- Lines the hollow into which a robot's forearm folds, and shuts the elbow's worm wheel off from fluids.
- Datum: X along the upper arm from the shoulder joint, Z to the elbow's outside.
- Forearm: needs a trough of R13, crest at (x, z) 34, −4.7; 45.6, −0.8; 51, −9.4.
- Above it, a metal block with a hollow of R14, top at z 0.25, from x 35.5 to 51. Toward the shoulder a second block, flat underneath: at z −4.7 from x 27, at −3.3 or higher from x 31.5. Before x 27 it fills the sleeve.
- Elbow axis: x 56.5, z −1.5. On it a worm wheel, 10.6 mm across, y 1.2 to 4.6, in a slot of the block from y 1.1 to 4.8; and a link, y −2.4 to −0.2, that swings past.
- The block ends at x 62.4, where a plate covers the slot above the axis. From x 51 it lies 1 mm inside the outer sleeve's outline, and below the axis its end is rounded about that axis to R5.8.
- Outer sleeve: 22.5 mm wide, z −8.2 to 17, corners R9.5, wall 0.8 mm. From x 46 on it is cut away below z −1.5, y −3 to 6.1, for the link and this part.
- No payload; bedded in sealant. 100 a year.

One piece does both jobs, so no seam lies between trough and strap. It is sintered in PA12, lying on its side, so that the layers run along its thin strap and not across it.

The trough is a 0.8 mm skin that follows the forearm's R13. Its top reaches z 0, which leaves 0.25 mm to the block for sealant. A thicker heel from x 44 shuts the elbow from behind, with a notch 3.4 mm wide into which the link folds. That is 0.6 mm a side. Heel and strap lie only 0.05 mm from the block, and the trough's edges as near to the sleeve. Sintering holds about 0.2 mm, so each cover must be tried dry with block and sleeve, and scraped where it bears, before it is bedded.

From the heel a strap runs under the worm wheel and round to the end plate. A rib on it stands in the block's slot and places it sideways. The wheel has 0.4 mm at its tips and 0.5 mm at its outer side. At y 5.1 the arm's rounded outline would leave only 0.4 mm of wall below the wheel, so the strap swells there to keep 0.8 mm.

The part in build123d (millimetres):

```python
"""Scoop cover. Bedded in silicone before the shell goes on. Its heel shuts the fork from behind, and its strap runs round the worm wheel's slot to the worm cap"""

import math
from collections import namedtuple
from build123d import *

DOWN = (0, 0, -1)
AHEAD = (1, 0, 0)
PLUS_Y = (0, 1, 0)
BACKLASH = 0.08
Gear = namedtuple("Gear", "module teeth shift width bore flat hub helix thinned topped recess", defaults=(0, 0, None, 0, BACKLASH, 0, None))
WHEEL_FLAT = 2.05
WORM_WHEEL = Gear(0.5, 19, 0, 3.4, 5, WHEEL_FLAT, helix=6.25)
WORM_D = 4.6


def pitch_radius(gear):
    return gear.module * gear.teeth / 2 / math.cos(math.radians(gear.helix))


def tip_radius(gear):
    return pitch_radius(gear) + gear.module * (1 + gear.shift - gear.topped)


UPPER_FROM = 15
UPPER_W = 22.5
UPPER_IN = -8.2
UPPER_OUT = 17
UPPER_R = 9.5
ARM_WALL = 0.8
ARM_INSET = 1
ELBOW_X, ELBOW_Z, LOBE_R = 56.5, -1.5, 6.7
SCOOP_R = 13
SCOOP = ((24.5, -9.4), (29.8, -6.8), (34, -4.7), (38.4, -2.6), (42, -1.3), (45.6, -0.8), (47.8, -1.9), (49, -4.5), (51, -9.4))
ELBOW_TO = 62.4
CHEEK_FROM = 51
WORM_AT = (2.9, ELBOW_Z + pitch_radius(WORM_WHEEL) + WORM_D / 2)
ROLL_STEPS = ((27, -4.7), (31.5, -2.2))
FORK = (-2.6, 0)
WHEEL_SLOT = (1.1, 4.8)
ELBOW_LINK_T = 2.2
ELBOW_LINK_Y = sum(FORK) / 2
TIP_GAP, SIDE_GAP, LINK_GAP = 0.4, 0.5, 0.6  # from the printed covers to the wheel's tips; to the sides of wheel and link, where the rib's play counts too
LINK_WAY = (ELBOW_LINK_Y - ELBOW_LINK_T / 2 - LINK_GAP, ELBOW_LINK_Y + ELBOW_LINK_T / 2 + LINK_GAP)
WHEEL_WAY, WHEEL_ROOM = (WHEEL_SLOT[0] - 0.2, WORM_AT[0] + WORM_WHEEL.width / 2 + SIDE_GAP), tip_radius(WORM_WHEEL) + TIP_GAP
HEEL_FROM, HEEL_NOTCH, HEEL_SIDES, STRAP_TO, STRAP_RIB = 44, (46, -0.9), (LINK_WAY[0] - 1, WHEEL_WAY[1] + 1), WHEEL_WAY[1] + 0.9, -4.3  # of the scoop cover
SADDLE = max(z for _, z in SCOOP) + ARM_WALL + 0.25
Round = namedtuple("Round", "outside inside", defaults=(None,))


def turned(shape, on=Plane.XY, mode=Mode.ADD):
    """Revolves an outline about the Z of a plane."""
    inside = shape.inside or [(0, shape.outside[0][1]), (0, shape.outside[-1][1])]
    corners = [*shape.outside, *inside[::-1]]
    corners = [p for p, q in zip(corners, corners[1:] + corners[:1]) if math.dist(p, q) > 1e-6]
    revolve(Face(Wire.make_polygon([on.from_local_coords((r, 0, z)) for r, z in corners])), Axis(on.origin, on.z_dir), mode=mode)


def slab(x, y, z, mode=Mode.SUBTRACT):
    """A block between two values on each axis."""
    (x0, x1), (y0, y1), (z0, z1) = sorted(x), sorted(y), sorted(z)
    with Locations(((x0 + x1) / 2, (y0 + y1) / 2, (z0 + z1) / 2)):
        Box(x1 - x0, y1 - y0, z1 - z0, mode=mode)


def post(at, way, d, length, mode=Mode.ADD):
    turned(Round([(d / 2, 0), (d / 2, length)]), Plane(at, z_dir=way), mode)


def across(x):
    """The plane square to an arm, with the arm's Y and Z."""
    return Plane.YZ.offset(x)


def disc(at, radius):
    with BuildSketch() as outline:
        with Locations(at):
            Circle(radius)
    return outline.sketch


def window(x, y, radius):
    """A rounded rectangle between two values on each axis."""
    with BuildSketch() as outline:
        with Locations((sum(x) / 2, sum(y) / 2)):
            RectangleRounded(abs(x[1] - x[0]), abs(y[1] - y[0]), radius)
    return outline.sketch


def upper_section(x, inset=0):
    return across(x) * window((inset - UPPER_W / 2, UPPER_W / 2 - inset), (UPPER_IN + inset, UPPER_OUT - inset), UPPER_R - inset)


def scoop(grow=0):
    """The hollow that the forearm folds into."""
    line = Edge.make_spline([(x, 0, z) for x, z in SCOOP])
    rims = []
    for k in range(17):
        way = line.tangent_at(k / 16)
        top = line.position_at(k / 16) + Vector(-way.Z, 0, way.X) * grow
        rims.append(Wire.make_circle(SCOOP_R + grow, Plane(top - Vector(0, 0, SCOOP_R + grow), x_dir=DOWN, z_dir=AHEAD)))
    return Solid.make_loft(rims)


def lobe_corner(radius):
    """What rounding about the elbow axis takes off the inner corner."""
    with BuildSketch() as corner:
        with Locations((ELBOW_X, ELBOW_Z)):
            Rectangle(20, 20, align=(Align.MIN, Align.MAX))
            Circle(radius, mode=Mode.SUBTRACT)
    return Plane.XZ * corner.sketch


def saddle(x, play=0):
    """The hollow under the elbow block, in which the scoop cover lies."""
    return across(x) * disc((0, SADDLE - SCOOP_R - 1), SCOOP_R + 1 - play)


end = CHEEK_FROM - 0.05
with BuildPart() as block:
    extrude(upper_section(end, ARM_INSET - 0.05), ELBOW_TO - end)
    extrude(lobe_corner(ELBOW_TO - ELBOW_X - 0.05), UPPER_W, both=True, mode=Mode.SUBTRACT)
    for x, top in (((end, ELBOW_X), STRAP_RIB), ((ELBOW_X, ELBOW_TO), ELBOW_Z)):  # the strap's rib stands in the slot
        slab(x, (WHEEL_SLOT[0] + 0.15, WHEEL_SLOT[1] - 0.15), (UPPER_IN, top))
with BuildPart() as strap:
    extrude(upper_section(HEEL_FROM), ELBOW_X + LOBE_R - HEEL_FROM)
    post((ELBOW_X, LINK_WAY[1], ELBOW_Z), PLUS_Y, 2 * (WHEEL_ROOM + ARM_WALL), STRAP_TO - LINK_WAY[1])  # keeps its wall under the wheel
    slab((HEEL_FROM, ELBOW_X + LOBE_R), (LINK_WAY[1], STRAP_TO), (UPPER_IN, ELBOW_Z), Mode.INTERSECT)
    extrude(lobe_corner(LOBE_R), UPPER_W, both=True, mode=Mode.SUBTRACT)
    add(block.part, mode=Mode.SUBTRACT)
heel = saddle(HEEL_FROM, 0.05) & upper_section(HEEL_FROM, ARM_WALL + 0.05) & across(HEEL_FROM) * window(HEEL_SIDES, (-20, 20), 1)
with BuildPart() as cover:
    extrude(upper_section(UPPER_FROM, ARM_WALL + 0.05), end - UPPER_FROM)
    add(scoop(ARM_WALL), mode=Mode.INTERSECT)
    extrude(heel, end - HEEL_FROM, dir=AHEAD)
    add(strap.part)
    add(scoop(), mode=Mode.SUBTRACT)
    slab((UPPER_FROM, ROLL_STEPS[0][0] + 0.2), (-UPPER_W, UPPER_W), (UPPER_IN, 0))
    slab((HEEL_NOTCH[0], CHEEK_FROM), LINK_WAY, (UPPER_IN, HEEL_NOTCH[1]))  # the link folds into this notch
    post((ELBOW_X, WHEEL_WAY[0], ELBOW_Z), PLUS_Y, 2 * WHEEL_ROOM, WHEEL_WAY[1] - WHEEL_WAY[0], Mode.SUBTRACT)

result = cover.part
```
